- Carries the stator of a 2.2 kW spindle motor and leads cooling water round it. Measure from its front face, which rests on a step in the housing.
- Housing: 64 mm bore, opened to 65 mm with sloped ends from 8.5 to 19.5 mm and from 86.5 to 97.5 mm, so that an O-ring passes the water ports uncut. The next part behind begins at 108 mm.
- Water enters through a port in that bore at 14 mm and leaves at 92 mm, 3 l/min at up to 0.8 bar. None may reach the motor.
- Stator core: 58.04 mm outside, from 18 to 88 mm. It passes its heat and 0.88 N m of torque to this part. Its end turns, 54 mm across, reach from 4 to 102 mm.
- A 2 mm pin on a 60 mm circle stands 2.5 mm forward from the part behind, to stop rotation.
- It must come out again for service, through the rear of the housing.
- Yearly need: 1,500.

Heat has to cross from core to water, so the wall between them is thin and the contact tight. The bore is 58 mm, shrunk on with 0.04 mm of interference. Stainless 304 grows about 0.0003 mm per kelvin more than the core at this diameter, so the grip would take some 130 K to vanish.

The part is turned from tube. A spiral groove, 13 mm wide on a 16 mm lead, leaves 1.2 mm of wall over the core and 3 mm lands. With the housing bore it forms a channel of about 23 mm², where 3 l/min runs at 2 m/s. It starts and ends in 8 mm ring grooves at the two ports, which also let the tool run out.

O-ring grooves at 5 and 100.5 mm squeeze a 1.5 mm cord by 0.35 mm. The outside is 63.95 mm, to slide. A slot in the rear edge takes the pin, and an inside groove at 104.2 mm takes a puller.

The model, in CadQuery:

```python
"""Cooling jacket. Slides into the body on its O-rings; the stator swells it by about 0.03."""

from math import cos, radians, sin
import cadquery as cq

LEAD_IN = 1.5
SLIP = 0.05
SEAL_DEPTH = 1.15
SEAL_W = 2
SEAT_Z = 170
KEY_D = 2
KEY_SLOT = 2.4
JACKET_KEY = (60, [0])
KEY_NOTCH = 3
JACKET_Z, JACKET_D, CHANNEL_D, CHANNEL_W, LEAD, GALLERY_W = 62, 64, 60.4, 13, 16, 8
JACKET_L, GALLERY_D, CHANNEL_AT = SEAT_Z - JACKET_Z - 0.2, 60.2, -1
GALLERY_AT, JACKET_SEAL_AT, JACKET_SEAL_D = (14, 92), (5, 100.5), JACKET_D - 2 * SEAL_DEPTH
PULLER_D, PULLER_AT, PULLER_W = 60, 104.2, 2  # inside groove by which the jacket is drawn out
CORE_Z = 80
STATOR_D = 58


def section(*points):
    """Half section through the axis, from (diameter, z) corners."""
    return cq.Workplane("XZ").polyline([(d / 2, z) for d, z in points]).close()


def turned(*rows):
    """Revolves rows of (diameter, z) or (diameter, from, to)."""
    points = [(d, z) for d, *places in rows for z in places]
    profile = section((0, points[0][1]), *points, (0, points[-1][1]))
    return profile.revolve(360, (0, 0, 0), (0, 1, 0))


def groove(root, mouth, middle, width):
    a, b = middle - width / 2, middle + width / 2
    return section((root, a), (mouth, a), (mouth, b), (root, b)).revolve(360, (0, 0, 0), (0, 1, 0))


def polar(circle, angles):
    return [(circle / 2 * cos(radians(a)), circle / 2 * sin(radians(a))) for a in angles]


d, start, end = JACKET_D - SLIP, GALLERY_AT[0] + GALLERY_W / 2, GALLERY_AT[1] - GALLERY_W / 2
helix = cq.Wire.makeHelix(LEAD, LEAD, JACKET_D / 2)
one_turn = section(
    (CHANNEL_D, 0), (d + 2, 0), (d + 2, CHANNEL_W), (CHANNEL_D, CHANNEL_W)
).sweep(helix, isFrenet=True)

p = turned((d, start, end))
for z in range(CHANNEL_AT, int(end), LEAD):
    p = p.cut(one_turn.translate((0, 0, z)))
p = p.union(turned((d - 1, 0), (d, LEAD_IN, start - GALLERY_W), (GALLERY_D, start - GALLERY_W, start)))
p = p.union(turned((GALLERY_D, end, end + GALLERY_W), (d, end + GALLERY_W, JACKET_L)))
p = p.cut(
    turned(
        (STATOR_D - 1.5, 0, CORE_Z - JACKET_Z),
        (STATOR_D, CORE_Z - JACKET_Z, JACKET_L - LEAD_IN),
        (STATOR_D + 1, JACKET_L),
    )
)
for z in JACKET_SEAL_AT:
    p = p.cut(groove(JACKET_SEAL_D, d, z, SEAL_W))
p = p.cut(groove(PULLER_D, STATOR_D, PULLER_AT, PULLER_W))
p = p.cut(
    cq.Workplane("XY", origin=(0, 0, JACKET_L))
    .pushPoints(polar(*JACKET_KEY))
    .box(3 * KEY_D, KEY_SLOT, 2 * KEY_NOTCH)
)

result = p
```
